The strap ties the top of a moulded front cover to the narrow frame behind it, inside the head of a bench instrument. Measured along a horizontal line from the frame's centre, the frame has M4 threads at ±5.5 mm in a flat face 22 mm wide, and the cover has M4 inserts at ±70 mm in 11 mm bosses, which bear on the strap's front; the cover leaves 189 mm of width inside. A hand may pull the cover forward with 10 N at one insert, and 300 straps a year are needed for dry indoor use.

Four holes on one line and a small load need only a flat bar. I laser cut it from 1.9 mm galvanised sheet, which needs no further finish indoors.

It is 156 x 16 mm, so the metal runs 8 mm past the outer hole centres and covers the 11 mm bosses fully. All four holes are 4.5 mm, which gives the M4 screws 0.25 mm each way to meet the moulded cover.

A 10 N pull at one insert acts 64.5 mm from the nearer frame screw. At that hole 11.5 mm of width is left, so the stress is 645/(11.5 x 1.9²/6) = 93 MPa, which mild sheet bears. The end gives about 0.5 mm and springs back. The corners are rounded to 3 mm for the fitter's hands.

The part in CadQuery (millimetres):

```python
"""Cover strap."""

import cadquery as cq

SIDES = (-1, 1)

CLEAR = {2: 2.4, 3: 3.4, 4: 4.5, 5: 5.5, 6: 6.6, 8: 9}
SHEET = 1.9

strap = (
    cq.Workplane("XY")
    .box(156, 16, SHEET, centered=(True, True, False))
    .edges("|Z")
    .fillet(3)
)

holes = (
    cq.Workplane("XY")
    .pushPoints([(s * x, 0) for x in (5.5, 70) for s in SIDES])
    .circle(CLEAR[4] / 2)
    .extrude(SHEET)
)

result = strap.cut(holes)
```
